A long aluminium rail hangs between two upright steel blades, each 5 mm thick and bolted to ball guides. The rail is always a little short, and what is left at each end has to be packed.

- The gap is about 1 mm at each end, and differs from machine to machine. The fitter measures it.
- The rail's end face is 80 x 40 mm, with four M5 threads: 29 and 75 mm from its front, 8 and 32 mm from its underside.
- Screws through the blade draw the joint tight.
- The guides must run freely afterwards, with no sideways pull.
- Two per machine, 120 a year.

If the screws had to close an open gap, they would bend the blades inward and load the ball guides sideways. So the thickness is the whole point: the fitter picks the sheet that fills the measured gap, 1 mm as a rule.

Stainless 304 needs no plating or paint, so the sheet's thickness is the thickness in the joint. It is cut by laser and tumbled, because a burr would hold the faces apart.

The outline covers the rail's full 80 x 40 mm end, so the joint bears over the whole section and not just round the screws. Four 5.5 mm holes let the M5 screws through.

The part in build123d (millimetres):

```python
"""Rail shim. Its thickness is picked to fill what is left between the cross rail and a blade, so that the Y blocks run free."""

import math
from build123d import *

RIGHT = (1, 0, 0)
CLEAR = {3: 3.4, 4: 4.5, 5: 5.5, 6: 6.6, 8: 9.0}
CROSS_W = 80
CROSS_H = 40
CROSS_RECESS = 24
CROSS_WALL = 10
SHIM = 1
CROSS_WEB = CROSS_RECESS + CROSS_WALL / 2
CROSS_PORTS = [(y, z) for y in (CROSS_WEB, CROSS_W - CROSS_WALL / 2) for z in (8, 32)]
BASE = (Align.CENTER, Align.CENTER, Align.MIN)


def outline(points):
    """A face through corner points; a third number rounds that corner."""
    spots, runs = [Vector(*p[:2]) for p in points], []
    for k, p in enumerate(spots):
        r = points[k][2] if len(points[k]) > 2 else 0
        a, b = (spots[k - 1] - p).normalized(), (spots[(k + 1) % len(spots)] - p).normalized()
        half = math.radians(a.get_angle(b)) / 2
        runs.append((p + a * (r / math.tan(half)), p + (a + b).normalized() * (r / math.sin(half) - r), p + b * (r / math.tan(half))) if r else (p,))
    edges = []
    for run, following in zip(runs, runs[1:] + runs[:1]):
        if len(run) == 3:
            edges.append(Edge.make_three_point_arc(*run))
        if (following[0] - run[-1]).length > 1e-6:
            edges.append(Edge.make_line(run[-1], following[0]))
    return Face(Wire(edges))


def prism(face, plane, start, end, mode=Mode.ADD):
    """Extrudes a sketch, laid on the plane, from start to end along the plane's normal."""
    extrude(plane.offset(start) * face, end - start, dir=plane.z_dir, mode=mode)


def rods(d, spots, way, length, mode=Mode.ADD):
    with Locations(*(Plane(p, z_dir=way) for p in spots)):
        Cylinder(d / 2, length, align=BASE, mode=mode)


def holes(d, spots, way, depth):
    rods(d, spots, way, depth, Mode.SUBTRACT)


def rounded_box(w, h, r):
    return outline([(x * w / 2, y * h / 2, r) for x, y in ((-1, -1), (1, -1), (1, 1), (-1, 1))])


ALONG_X = Plane.YZ

with BuildPart() as p:
    prism(rounded_box(CROSS_W, CROSS_H, 1).moved(Location((CROSS_W / 2, CROSS_H / 2))), ALONG_X, -SHIM / 2, SHIM / 2)
    holes(CLEAR[5], [(-SHIM / 2, y, z) for y, z in CROSS_PORTS], RIGHT, SHIM)

result = p.part
```
